This plate carries both steering heads of one axle of a mobile robot, and lies on a thin steel deck between two 30 mm square tubes, 630 mm long and 140 mm apart, to which it is welded. From its centre, each head at x = ±260 has a 76 mm spigot and six M8 screws on a 93 mm circle, the first directly inboard; about the same axis, at 66 mm radius, sit two 12 mm stop pins at ±153.3° and two limit switches with M8 × 1 fine thread, screwed into the plate and each locked by one nut on top, at ±136.3° from the inboard direction; an encoder bracket takes two M5 screws 86 mm outboard of it, at y = ±16. Two 60 mm square servos hang through at x = ±46.2, each on four M6 screws at ±28 and ±56 mm from its axis; each wheel brings up to 3.1 kN upward in a full bump and up to 470 N level at the floor, 336 mm below, and 400 plates are needed a year.

The level load is the worse one: 470 N × 336 mm is about 160 N m at each head, or some 1.1 kN on the most loaded M8 screw; a full bump adds 3.1 / 6 = 0.5 kN. I choose 8 mm S235, which gives an M8 thread one diameter of depth and needs no nuts underneath.

The blank is laser-cut, 712 × 140 mm. Its corners are cut by 40 mm, which leaves long edges of 632 mm for the 630 mm tubes to be welded along. Holes are drilled and tapped in a jig after welding, because heat would shift them; then the plate is coated with the frame.

One opening, 370 × 84 mm, passes both servos and leaves 28 mm strips on which their M6 threads sit centrally. The tubes beside these strips carry the bending. Windows of 70 × 110 mm widen the opening's ends and save weight, and still leave about 17 mm of steel beside the nearest M8 thread.

The spigot holes are 76.4 mm.

CAD program (FreeCAD, mm):

```python
"""Axle plate. Carries both steering heads and servos of one axle"""

import math
import FreeCAD as App
import Part
from FreeCAD import Vector


def polar(radius, angle):
    return radius * math.cos(math.radians(angle)), radius * math.sin(math.radians(angle))


def ring(circle, count, first=0):
    return [polar(circle / 2, first + 360 * k / count) for k in range(count)]


def corners(x, y):
    return [(-x, -y), (x, -y), (-x, y), (x, y)]


TRACK = 520
STEER_SWITCH = 99
STEER_STOP = 104
AXLE_PLATE = (712, 140, 8)
MOTOR_WINDOW, PLATE_WINDOW, PLATE_WINDOW_X, PLATE_CUT = (370, 84), (70, 110), 157, 40
CROWN_R = 40
HOUSING_D = 76
HOUSING_SCREWS = ring(93, 6)
BELT_CENTRES = 213.8
HAT_SCREWS = corners(28, 56)
BRIDGE_SCREWS = [(-86, -16), (-86, 16)]
STOP_R = 66
STOP_D = 12
BUFFER_D = 20
STOP_PINS = [polar(STOP_R, s * (STEER_STOP + math.degrees(math.asin((CROWN_R + BUFFER_D / 2) / STOP_R)))) for s in (-1, 1)]
SWITCHES = [polar(STOP_R, s * (STEER_SWITCH + math.degrees(math.asin(CROWN_R / STOP_R)))) for s in (-1, 1)]


def both_heads(points):
    """Points of a steering head, on both ends of an axle plate."""
    return [(s * (TRACK / 2 - u), v) for s in (-1, 1) for u, v in points]


AXLE_TAPS = {8: both_heads(HOUSING_SCREWS), 6: both_heads([(BELT_CENTRES + u, v) for u, v in HAT_SCREWS]), 5: both_heads(BRIDGE_SCREWS)}


def window(size, radius, x=0):
    """Cutter for a window with rounded corners, centred on (x, 0)."""
    w, h = size
    box = Part.makeBox(w, h, AXLE_PLATE[2] + 2, Vector(x - w / 2, -h / 2, -1))
    upright = [e for e in box.Edges if e.BoundBox.ZLength > AXLE_PLATE[2]]
    return box.makeFillet(radius, upright)


def hole(d, x, y):
    return Part.makeCylinder(d / 2, AXLE_PLATE[2] + 2, Vector(x, y, -1))


x, y = AXLE_PLATE[0] / 2, AXLE_PLATE[1] / 2
c = PLATE_CUT
outline = [(-x + c, -y), (x - c, -y), (x, -y + c), (x, y - c), (x - c, y), (-x + c, y), (-x, y - c), (-x, -y + c)]
outline = [Vector(u, v, 0) for u, v in outline]
plate = Part.Face(Part.makePolygon(outline + outline[:1])).extrude(Vector(0, 0, AXLE_PLATE[2]))

plate = plate.cut(window(MOTOR_WINDOW, 6))
for s in (-1, 1):
    plate = plate.cut(window(PLATE_WINDOW, 12, s * PLATE_WINDOW_X))

holes = []
for d, points in ((HOUSING_D + 0.4, [(0, 0)]), (STOP_D + 0.2, STOP_PINS), (8, SWITCHES)):
    holes += [hole(d, u, v) for u, v in both_heads(points)]
for d, points in AXLE_TAPS.items():
    holes += [hole(d, u, v) for u, v in points]

result = plate.cut(holes).removeSplitter()
Part.show(result)
```
